Our tractor's hood is a 3 mm ABS shell, and a luggage carrier's two rear feet stand on its crown. The plastic alone would dish there. Design something under the crown that takes the feet's load across to the two rubber buffers on which the closed hood rests.

Take the point midway between the buffers as zero, x aft, y sideways. The buffers are 20 mm across, at y = ±58. An M6 thumb screw comes down through the hood into each of them. The feet are at x = 22.1, y = ±80, each held by an M6 screw from below. The crown's underside is curved fore and aft to a radius of about 2.4 m and straight across.

Over bumps each foot presses with 80 N. Damp, with summer heat under a black hood. 200 a year.

Foot and buffer are only 31 mm apart, so a flat plate that covers both is enough. It is 60 × 200 × 3 mm with 10 mm corners, laser-cut from 5052 aluminium, which needs no coating in the damp.

If just a 30 mm wide strip carries one foot, the stress is 80 N × 31 mm / 45 mm³ = 55 N/mm², well within the alloy's strength.

I don't roll it to the crown's curve. Over 60 mm the gap is only 0.19 mm, and the adhesive that bonds it to the hood fills that. The bond also spreads the load over the whole plate.

Four 6.6 mm holes take the screws, two over the buffers and two under the feet. The rear pair keeps 4.6 mm to the edge. The ABS between each foot and the plate is only squeezed, not bent.

CAD program (FreeCAD, mm):

```python
"""Hood doubler. It takes the carrier's load to the buffers, past the hood's skin."""

import math
import FreeCAD as App
import Part
from FreeCAD import Vector

SIDES = (-1, 1)  # left, right
CLEAR = {3: 3.4, 4: 4.5, 5: 5.5, 6: 6.6, 8: 9, 10: 11, 12: 13}  # clearance holes
HOOD_WALL = 3
CROWN_X, CROWN_Z, CROWN_R = -190, 322, 2400
LOCK_X = 92
LOCK_Y = 58
DOUBLER_L, DOUBLER_W, DOUBLER_T = 60, 200, 3  # under the crown, from the carrier's feet to the buffers
RAIL_Y = 80
RAIL_FOOT_X = 114


def on_crown(x, y=0):
    """A place on the hood's top, with z out of it."""
    angle = math.degrees(math.asin((x - CROWN_X) / CROWN_R))
    turn = App.Rotation(Vector(0, 1, 0), angle)
    centre = Vector(CROWN_X, y, CROWN_Z - CROWN_R)
    return App.Placement(centre + turn.multVec(Vector(0, 0, CROWN_R)), turn)


DOUBLER_SAG = (DOUBLER_L / 2) ** 2 / 2 / CROWN_R  # the adhesive fills it
UNDER_DOUBLER = HOOD_WALL + DOUBLER_SAG + DOUBLER_T
DOUBLER_FOOT_X = on_crown(LOCK_X).inverse().multVec(on_crown(RAIL_FOOT_X).multVec(Vector(0, 0, -UNDER_DOUBLER))).x

plate = Part.makeBox(DOUBLER_L, DOUBLER_W, DOUBLER_T, Vector(-DOUBLER_L / 2, -DOUBLER_W / 2, 0))
plate = plate.makeFillet(10, [e for e in plate.Edges if abs(e.BoundBox.ZLength - DOUBLER_T) < 0.01])
holes = [
    Part.makeCylinder(CLEAR[6] / 2, DOUBLER_T, Vector(x, s * y, 0))
    for x, y in ((0, LOCK_Y), (DOUBLER_FOOT_X, RAIL_Y))
    for s in SIDES
]
plate = plate.cut(holes)

result = plate
Part.show(result)
```
